Six of these hold a fixed roller table in its place on a factory floor. The table is levelled on upright studs, and each stud needs a foot that ties it to the concrete.

Requirements:
- Takes an M20 stud, upright; the stud's axis is the datum.
- The stud brings about 7 kN down. This load should not hang on a thread in the foot.
- A braking skid pushes sideways with about 0.25 kN a foot.
- One M12 floor anchor, to be set by the plant, in a 14 mm hole. It must stay clear of the levelling nut on the stud, whose flange is 43 mm across.
- The floor is concrete, sometimes wet.
- Yearly need: 720.

The foot has to locate the stud rather than carry it. The M20 thread therefore goes right through the plate, so that the stud's end can stand on the floor itself and the 7 kN bypasses the thread. What remains is the small side load and the hold of the anchor.

A flat S235 plate, 70 × 120 × 15 mm, is enough. The 15 mm gives the stud three-quarters of its diameter in thread, which keeps it upright during levelling. The stud sits 35 mm from one end. The 14 mm anchor hole lies 58 mm from the stud; its edge stays 29 mm outside the levelling nut's flange and 20 mm from the other end.

The outline, with 25 mm corners, is laser-cut; then the anchor hole is drilled and the stud's hole tapped. The plate is painted.

The model, in FreeCAD:

```python
"""Foot plate."""

import FreeCAD as App
import Part
from FreeCAD import Vector

FOOT_L, FOOT_W, FOOT_T, FOOT_R, FOOT_STUD_AT = 120, 70, 15, 25, 35
ANCHOR_D, ANCHOR_Y = 14, 58  # for an M12 floor anchor
M20 = 20

foot = Part.makeBox(FOOT_W, FOOT_L, FOOT_T, Vector(-FOOT_W / 2, -FOOT_STUD_AT, 0))
corners = [
    e for e in foot.Edges
    if e.BoundBox.ZLength > FOOT_T / 2
]
foot = foot.makeFillet(FOOT_R, corners)
foot = foot.cut(Part.makeCylinder(M20 / 2, FOOT_T))
foot = foot.cut(Part.makeCylinder(ANCHOR_D / 2, FOOT_T, Vector(0, ANCHOR_Y, 0)))

result = foot
Part.show(result)
```
